A robot's elbow swings between two cheeks 112 mm apart and carries the forearm's roll drive. Datum: where the elbow axis (y, left) crosses the roll axis (x, forward); z up.

- Right: reducer with an 86 mm flange seated at y −41 and a 70 mm body reaching y −23; eight M4 on a 78 circle, from 22.5°.
- Left: bearing ring 52 x 7, outer face at y 54.5.
- Left stop pin: 14 mm over its rubber, 10 mm steel core, 42 mm behind the axis when the elbow is straight, reaching in to y 47. Travel 119° up, 140° down; 3 kN.
- Front: roll reducer seated at x 52, body 60 x 8; six M4 on a 78 circle, from 30°; 90 N m of tilt.
- Inside: 40 mm square motor at z −46.7, from x 20 to −69, fitted from behind. It hangs from the roll reducer on a plate 49 wide and 89 high.
- Back: cap 90 wide and 98 high, its middle at z −25, with four M4 at y ±40, z 7 and −57. Under it, a tie bar for the cables, which come in through the left bearing: two M3 at y 36, z −16 and −5.
- Zeroing jig: two 3 mm holes, 5 deep, in the right face, at x 36, z 43 and at x 44, z 36.
- Swing room: radius 100.
- 300 a year.

Seven neighbours meet in one hollow box, so it is cast in A356 round a single core, heat treated to T6, and milled from four sides. At 109 mm wide it leaves 1.5 mm to each cheek.

The box is 104 mm long and reaches down to z −77, with a 7 mm floor that leaves 3.3 mm under the motor. The motor comes in through an opening 60 wide and 91 high in the back, which has four M4 threads for a cap.

The side reducer bolts to an 8 mm wall, tapped right through. That side is over 20 mm thick as cast, so its corners need risers and a chill.

The stop runs in a curved groove, 15 wide and 8.5 deep, cut into the left face. If the rubber is gone, 3 kN on 10 x 7.5 mm of steel core presses with 40 MPa, against the casting's yield of 165.

The model, in FreeCAD:

```python
"""Elbow housing."""

import math
import FreeCAD as App
import Part
from FreeCAD import Vector

RANGE = {"J3": (-119, 140)}
OVERTRAVEL = 1
DRAFT = 1  # castings
LEAD_IN = 0.5  # chamfer of seats and spigots
SEAT_PRESS = 0.02  # a ball bearing's turning ring, in its N7 seat
PITCH = {3: 0.5, 4: 0.7}


def polar(r, angle):
    return r * math.cos(math.radians(angle)), r * math.sin(math.radians(angle))


def ring(d, count, start=0):
    return [polar(d / 2, start + 360 * k / count) for k in range(count)]


def corners(u, v):
    return [(a * u, b * v) for a, b in ((1, 1), (-1, 1), (-1, -1), (1, -1))]


def front(x, y=0, z=0):
    return App.Placement(Vector(x, y, z), App.Rotation(Vector(0, 1, 0), Vector(0, 0, 1), Vector(1, 0, 0), "ZXY"))


def back(x, y=0, z=0):
    return App.Placement(Vector(x, y, z), App.Rotation(Vector(0, -1, 0), Vector(0, 0, 1), Vector(-1, 0, 0), "ZXY"))


def side(y, x=0, z=0):
    """A face that looks away from the link's middle, on the right for a negative y."""
    out = math.copysign(1, y)
    return App.Placement(Vector(x, y, z), App.Rotation(Vector(1, 0, 0), Vector(0, 0, -out), Vector(0, out, 0), "ZXY"))


def turned(outline):
    """The solid of a closed (radius, z) outline."""
    points = [Vector(r, 0, z) for r, z in outline]
    return Part.Face(Part.makePolygon(points + points[:1])).revolve(Vector(0, 0, 0), Vector(0, 0, 1), 360)


def holes(face, at, d, depth, pitch=0, point=140):
    """Equal holes, from a face down. Threads are drilled three pitches deeper than they are tapped."""
    r, tip = d / 2, (d - pitch) / 2
    drill_depth = depth + 3 * pitch
    floor = [(r, -depth), (tip, -depth - 0.1)] if tip < r else []
    hole = turned([(0, 0), (r, 0), *floor, (tip, -drill_depth), (0, -drill_depth - tip / math.tan(math.radians(point / 2)))])
    return Part.makeCompound([hole.translated(Vector(u, v, 0)) for u, v in at]).transformed(face.toMatrix())


def tapped(face, at, m, depth):
    return holes(face, at, m, depth, PITCH[m])


def seat(face, steps):
    """A stepped bore with a lead-in at each step: (diameter, depth from the face)."""
    outline, top = [(0, 0)], 0
    for d, depth in steps:
        outline += [(d / 2 + LEAD_IN, -top), (d / 2, -top - LEAD_IN), (d / 2, -depth)]
        top = depth
    return turned([*outline, (0, -top)]).transformed(face.toMatrix())


def groove(face, radius, start, end, width, depth):
    """The curved groove that a stop pin runs in."""
    def at(r, angle):
        return Vector(*polar(r, angle), 0)

    inner, outer, middle = radius - width / 2, radius + width / 2, (start + end) / 2
    outline = Part.Wire([
        Part.Arc(at(outer, start), at(outer, middle), at(outer, end)).toShape(),
        Part.Arc(at(outer, end), at(radius, end) + at(width / 2, end + 90), at(inner, end)).toShape(),
        Part.Arc(at(inner, end), at(inner, middle), at(inner, start)).toShape(),
        Part.Arc(at(inner, start), at(radius, start) + at(width / 2, start - 90), at(outer, start)).toShape(),
    ])
    return Part.Face(outline).extrude(Vector(0, 0, -depth)).transformed(face.toMatrix())


def rounded(points, z=0):
    """A closed outline through (x, y, corner radius), with square corners."""
    at = [Vector(x, y, z) for x, y, r in points]
    bends = []
    for k, (x, y, r) in enumerate(points):
        before = (at[k - 1] - at[k]).normalize() * r
        after = (at[(k + 1) % len(at)] - at[k]).normalize() * r
        bends.append((at[k] + before, at[k] + (before + after) * (1 - math.sqrt(0.5)), at[k] + after))
    edges = []
    for k, (start, middle, end) in enumerate(bends):
        edges.append(Part.LineSegment(bends[k - 1][2], start).toShape())
        if points[k][2]:
            edges.append(Part.Arc(start, middle, end).toShape())
    return Part.Wire(edges)


def rod(face, d, length):
    return Part.makeCylinder(d / 2, length).transformed(face.toMatrix())


def slab(face, length, width, corner, height):
    outline = rounded([(u, v, corner) for u, v in corners(length / 2, width / 2)])
    return Part.Face(outline).extrude(Vector(0, 0, height)).transformed(face.toMatrix())


# Strain wave units. Flange and body: diameter, from depth, to depth; flange bolts: circle, count, first angle
UNIT_20 = {"flange": (86, 7, 17), "body": (70, 17, 35), "flange_bolts": (78, 8, 22.5)}
UNIT_17 = {"flange": (90, 2, 27), "body": (60, 27, 35), "flange_bolts": (78, 6, 30)}
BEARING_6808 = (40, 52, 7)
PILOT = 2
STOP_RADIUS, STOP_PLAY, STOP_DEPTH = 42, 1, 8.5  # its groove
STOP_BUFFER = (14, 2, 8)
GAP = 1.5
TIE_BAR_BOLTS = [(0, 0), (0, 11)]
ELBOW_CAP_Z = -25


def stop_groove(face, pin_angle, joint):
    """In the left face of a link, for the pin in the cheek beside it."""
    beyond = OVERTRAVEL - math.degrees(STOP_PLAY / 2 / STOP_RADIUS)
    return groove(face, STOP_RADIUS, -pin_angle - RANGE[joint][1] - beyond, -pin_angle - RANGE[joint][0] + beyond, STOP_BUFFER[0] + STOP_PLAY, STOP_DEPTH)


FORK_HALF = 56
J3_FACE = FORK_HALF + PILOT
ELBOW_HALF, ELBOW_BACK, ELBOW_FRONT, ELBOW_EDGE = FORK_HALF - GAP, -52, 52, 4
ELBOW_PROFILE = [(-55, -77, 0), (56, -77, 24), (56, 53.5, 0), (-55, 53.5, 36)]
ELBOW_ROOM, ELBOW_ROOM_HALF, ELBOW_BOSS = [(-43, -70, 5), (42, -70, 14), (42, 46, 5), (-43, 46, 26)], 42, (96, -33)
ELBOW_OPENING = (60, 91, 8)  # under the cap
ELBOW_SEAT_DEPTH = ELBOW_HALF - J3_FACE + UNIT_20["flange"][2]
ELBOW_SEAT = seat(side(-ELBOW_HALF), [(UNIT_20["flange"][0] + 1, ELBOW_SEAT_DEPTH), (UNIT_20["body"][0], 22.5)])
ELBOW_THREADS = tapped(side(ELBOW_SEAT_DEPTH - ELBOW_HALF), ring(*UNIT_20["flange_bolts"]), 4, 10.5)
ELBOW_BEARING = seat(side(ELBOW_HALF), [(BEARING_6808[1] - SEAT_PRESS, BEARING_6808[2]), (BEARING_6808[1] - 3.5, 14)])
ELBOW_GROOVE = stop_groove(side(ELBOW_HALF), 180, "J3")
ELBOW_ROLL_SEAT = seat(front(ELBOW_FRONT), [(UNIT_17["body"][0], 15)])
ELBOW_ROLL_THREADS = tapped(front(ELBOW_FRONT), ring(*UNIT_17["flange_bolts"]), 4, 11.5)
ELBOW_CAP_THREADS = tapped(back(ELBOW_BACK, 0, ELBOW_CAP_Z), corners(40, 32), 4, 6)
ELBOW_BAR_THREADS = tapped(back(ELBOW_BACK, 36, -16), TIE_BAR_BOLTS, 3, 10)
ELBOW_JIG = holes(side(-ELBOW_HALF), [(36, 43), (44, 36)], 3, 5)


def drawn(points, half):
    """An outline in x and z, drawn to both sides of the parting at y = 0 with draft."""
    inset = half * math.tan(math.radians(DRAFT))
    end = [(x - math.copysign(inset, x), y - math.copysign(inset, y), max(r - inset, 0)) for x, y, r in points]
    body = Part.makeLoft([rounded(end, -half), rounded(points), rounded(end, half)], True, True)
    return body.rotated(Vector(0, 0, 0), Vector(1, 0, 0), 90)


def end_edges(body, half):
    """The edges of the two faces at y = -half and y = half."""
    return [e for e in body.Edges if abs(abs(e.CenterOfMass.y) - half) < 0.001]


PRINT = 20  # a room reaches so far out of each opening: the core's prints


def elbow_skin():
    skin = drawn(ELBOW_PROFILE, ELBOW_HALF)
    skin = skin.makeFillet(ELBOW_EDGE, end_edges(skin, ELBOW_HALF))
    return skin.common(Part.makeBox(ELBOW_FRONT - ELBOW_BACK, 140, 180, Vector(ELBOW_BACK, -70, -100)))


def elbow_room():
    floor = ELBOW_SEAT_DEPTH - ELBOW_HALF
    room = Part.Face(rounded(ELBOW_ROOM, -ELBOW_ROOM_HALF)).extrude(Vector(0, 0, 2 * ELBOW_ROOM_HALF))
    room = room.rotated(Vector(0, 0, 0), Vector(1, 0, 0), 90)
    room = room.makeFillet(3, end_edges(room, ELBOW_ROOM_HALF))
    room = room.cut(slab(side(ELBOW_BOSS[1], 0, 12), ELBOW_BOSS[0] + 10, ELBOW_BOSS[0] + 24, 20, PRINT))
    for opening in (
        rod(side(ELBOW_BOSS[1] + 1), UNIT_20["body"][0] - 5, PRINT),
        rod(side(floor - 2), UNIT_20["flange"][0] - 4, ELBOW_HALF + floor + PRINT),
        rod(side(ELBOW_ROOM_HALF - 1), BEARING_6808[1] - 8, ELBOW_HALF - ELBOW_ROOM_HALF + PRINT),
        rod(front(ELBOW_ROOM[1][0] - 1), UNIT_17["body"][0] - 5, 11 + PRINT),
        slab(back(ELBOW_ROOM[0][0] + 16, 0, ELBOW_CAP_Z), *ELBOW_OPENING, 26 + PRINT),
    ):
        room = room.fuse(opening)
    return room.removeSplitter()


housing = elbow_skin().cut(elbow_room())
for feature in (ELBOW_SEAT, ELBOW_THREADS, ELBOW_BEARING, ELBOW_GROOVE, ELBOW_ROLL_SEAT, ELBOW_ROLL_THREADS, ELBOW_CAP_THREADS, ELBOW_BAR_THREADS, ELBOW_JIG):
    housing = housing.cut(feature)

result = housing.removeSplitter()
Part.show(result)
```
